A 1.48 kg quadcopter lands on four soft feet, each pushed up over a flat metal leg 1.5 mm thick and 36 mm wide that must enter it by 33 mm and has a 28 x 24 mm window in that length. An altimeter beside one foot hangs 8 mm lower than the leg's bottom edge and must never touch the floor on a level landing, and one foot may briefly carry the whole 15 N. Twenty feet a year are needed, for dry indoor floors, and every gram counts.

Light EVA foam, 50 kg/m³, cushions the landing at about 2 g a foot. It is milled from block, since twenty a year don't justify a mould.

The block is 42 mm long, 24 mm wide and 47 mm high. With the leg 33 mm in, 14 mm of foam remains below its edge, so the sole stands 6 mm lower than the altimeter before the foam gives. Under the full 15 N the sole sees about 15 / (42 × 24) = 0.015 MPa.

A thin metal edge pressing on foam would cut into it, so the leg is glued on both faces instead. Outside its window it offers about 1,070 mm², and 15 N then shears the glue at only 0.014 MPa. The slit is 1.5 mm wide and runs the block's full length, so it can be cut straight through. The four 24 mm edges are rounded to 3 mm.

The model, in build123d:

```python
"""Foot. EVA foam of 50 kg/m3. Lies on its side, with its top at y = 0."""

from build123d import *

LEG_BOTTOM = -108
LEG_T = 1.5
FOOT_L = 42
FOOT_W = 24
FOOT_H = 47
FOOT_TOP = -75
FOOT_CORNER = 3

with BuildPart() as foot:
    with BuildSketch(Plane.XY.offset(-FOOT_W / 2)):
        RectangleRounded(FOOT_L, FOOT_H, FOOT_CORNER, align=(Align.CENTER, Align.MAX))
    extrude(amount=FOOT_W)
    Box(FOOT_L, FOOT_TOP - LEG_BOTTOM, LEG_T, align=(Align.CENTER, Align.MAX, Align.CENTER), mode=Mode.SUBTRACT)  # slit for the leg

result = foot.part
```
